Inside the ROV's sealed canister a fan cools the power converters. It needs something to stand on, hung crosswise under the electronics tray.

Measure from the canister's axis, y down; the bore's radius is 72 mm. The tray is 6 mm acrylic, centred on the axis, with two slots 14.4 x 6.4 mm at 18 mm either side. Below, the top edge of an acrylic keel, 6 mm thick, lies at y = 62 and supports the plate in the middle. The fan is 50 x 50 x 15 mm and weighs 25 g, its centre at y = 33, with holes at ±20 mm both ways for M3 x 20 screws that go in from the fan's side. Its air opening is 47 mm and must stay free. The heat sink's fins begin 13 mm behind the plate, so nothing may stick out that way. One a year; dry air, about 40 °C.

The load is tiny, so fit and airflow decide. Acrylic can be cemented to the tray and keel, which are acrylic too, and a laser cuts the whole outline. At 6 mm the sheet fits the tray's slots and gives the screws thread: they use 15 mm in the fan and enter 5 mm, so no point shows on the heat sink's side.

The plate reaches from the tray's underside, y = 3, to the keel at y = 62. Two tabs, 14 mm wide, fill the tray's thickness. At 60 mm wide it leaves 6.5 mm of sheet on each side of the 47 mm air hole, and 5.5 mm below it. Between the air hole and each M3 thread 3.3 mm remain. The lower corners are rounded at 6 mm and stay about 5 mm clear of the canister's wall, so air can return past them.

CAD program (OpenSCAD, mm):

```openscad
// Fan plate. Y down from the canister's axis; it stands between the tray and the keel.

$fn = 96;

eps = 0.01;
sides = [-1, 1];
tray_t = 6;
fan_bore = 47;
fan_z = 33;
fan_holes = [for (a = sides, b = sides) [a * 20, b * 20]];
fan_plate_w = 60;
fan_plate_depth = 62;
fan_tab_y = 18;
fan_tab_w = 14;

module outline() {
    difference() {
        union() {
            hull() {
                translate([-fan_plate_w / 2, tray_t / 2])
                    square([fan_plate_w, fan_plate_depth - 3 * tray_t / 2]);
                for (s = sides)
                    translate([s * (fan_plate_w / 2 - tray_t), fan_plate_depth - tray_t])
                        circle(tray_t);
            }
            for (s = sides)
                translate([s * fan_tab_y - fan_tab_w / 2, -tray_t / 2])
                    square([fan_tab_w, tray_t + eps]);
        }
        translate([0, fan_z]) {
            circle(fan_bore / 2);
            for (p = fan_holes)
                translate(p) circle(1.5);  // tapped M3
        }
    }
}

module plate() {
    linear_extrude(tray_t) outline();
}

plate();
```
